- Two such links, one on each side, join a robot's shoulder servo to the block that carries the lower arm. 2,000 a year.
- Datum: the servo's axis, square to the plate; distances run down the arm and across it.
- Servo case, 32 mm between its side faces: M2.5 threads 18 and 30 mm down, 8.5 mm to each side.
- Block, 32.3 mm between its side faces: M2.5 threads 84 mm down, 13 mm to each side.
- Flat leads, 5.1 x 1.7 mm, must get past the link's edges between servo and block.
- A round sleeve encloses everything: inner radius 23 mm beside the servo and 28.7 mm at the block.
- The servo's peak is 4.5 N m about its axis, shared by the pair.
- Hidden, dry.

Servo and block offer parallel side faces only 0.3 mm apart in width, so a flat plate on each side joins them with no bend and no spacer. Both sides take the same piece. Laser-cut 5052-H32 of 1.9 mm leaves room for screw heads under the sleeve. The plate's corners beside the servo lie about 22 mm from the arm's axis, against 23 mm inside the sleeve.

The outline follows its neighbours: 25 mm wide on the servo, 34 mm on the block, and a 16 mm waist between, where the leads pass.

The waist is also the weakest section. The torque bends each plate in its own plane, where it is stiff: 2.25 N m over 1.9 × 16²/6 = 81 mm³ makes 28 MPa, against a yield of about 190. So narrowing it costs nothing that matters.

Six 2.9 mm clearance holes take the M2.5 screws, and all corners are rounded to 2 mm.

The part in build123d (millimetres):

```python
"""Upper arm plate."""

from build123d import *

CLEAR = {2: 2.4, 2.5: 2.9, 3: 3.4, 4: 4.5, 5: 5.5}
LINK_T = 1.9
LARGE = dict(nose=10, tail=35, wide=12.5, high=16, face=20, horn=20, circle=14, m=2.5, holes=[(x, y) for x in (-18, -30) for y in (-8.5, 8.5)])
UPPER_BLOCK = 80
BLOCK_SIDE_X = 13
BLOCK_SIDE_Z = -4
UPPER_PLATE = [(12.5, -13), (12.5, -40), (8, -50), (8, -72), (17, -79), (17, -89)]  # half outline; the leads pass its waist
Z = Vector(0, 0, 1)


def facing(at, way):
    """A seat: its z points to where the screw comes from."""
    return Plane(at, z_dir=way).location


def paired(points):
    return [(side * x, v) for x, v in points for side in (1, -1)]


def across(half):
    """A half outline and its mirror image, in one run."""
    return [(-x, v) for x, v in half[::-1] if x] + list(half)


def spots(points, z=0.0, way=Z):
    return [facing((x, y, z), way) for x, y in points]


def drilled(seats, d, reach=8):
    """Holes through what lies within reach of each seat."""
    with Locations(*seats):
        Cylinder(d / 2, 2 * reach, mode=Mode.SUBTRACT)


def rounded(points, r):
    """An outline with all its corners rounded."""
    with BuildSketch() as outline:
        Polygon(*points, align=None)
        fillet(outline.vertices(), r)
    return outline.sketch


with BuildPart() as plate:
    with BuildSketch():
        add(rounded(across(UPPER_PLATE), 2))
    extrude(amount=LINK_T)
    drilled(spots([(y, x) for x, y in LARGE["holes"]] + paired([(BLOCK_SIDE_X, BLOCK_SIDE_Z - UPPER_BLOCK)])), CLEAR[2.5])

result = plate.part
```
